- Job: carry a flood lamp on the front leg of a drone's landing skid, as one half of a clamp.
- Datum: the leg's axis. The leg is a round tube of 28 mm.
- Lamp: flat back, 108 mm along the leg and 64 mm across, 0.32 kg. It has two M5 threads, 10 mm deep, 22 mm to either side of the axis.
- The opposite clamp half takes two M5 × 30 screws. Their heads seat 5.5 mm behind the axis, and the screws run on into the lamp.
- Load: a hard landing, taken as 10 g, or about 31 N at the lamp.
- Mud, spray liquid and hosing.
- 600 pieces a year.

One pair of screws can hold both lamp and clamp, so this piece is a block between leg and lamp with two 5.5 mm through holes, 44 mm apart.

Its flat back lies 18 mm from the leg's axis. That leaves 4 mm of metal over the tube, and the M5 × 30 screws still reach 30 − 5.5 − 18 = 6.5 mm into the lamp.

The front edge stops 0.5 mm short of the leg's middle, so the halves grip the tube before they can meet.

The section is the same all along, which suits 6061 extrusion: 36 mm lengths are sawn, drilled in a jig, tumbled and anodised. The lamp's load is small, so the length serves mainly to keep it square to the leg.

The part in CadQuery (millimetres):

```python
"""Lamp saddle."""

import cadquery as cq

LEG_D = 28
LAMP_SADDLE_L = 36
LAMP_SCREWS = 44
LAMP_BACK = 18
CLEAR = {3: 3.4, 4: 4.5, 5: 5.5, 6: 6.6, 8: 8.4}


def saddle_body(d, back, span, length):
    """A half clamp with a flat back, along x."""
    bore = cq.Workplane("YZ").circle(d / 2).extrude(length, both=True)
    return (
        cq.Workplane("XY", origin=(0, 0, 0.5))
        .box(length, span + 10, back - 0.5, centered=(True, True, False))
        .edges("|X and <Z").fillet(1)
        .edges("|X and >Z").fillet(2)
        .cut(bore)
    )


LAMP_SPOTS = [(0, -LAMP_SCREWS / 2), (0, LAMP_SCREWS / 2)]


def make_lamp_saddle():
    return (
        saddle_body(LEG_D, LAMP_BACK, LAMP_SCREWS, LAMP_SADDLE_L)
        .faces(">Z").workplane(origin=(0, 0, LAMP_BACK))
        .pushPoints(LAMP_SPOTS)
        .hole(CLEAR[5])
    )


result = make_lamp_saddle()
```
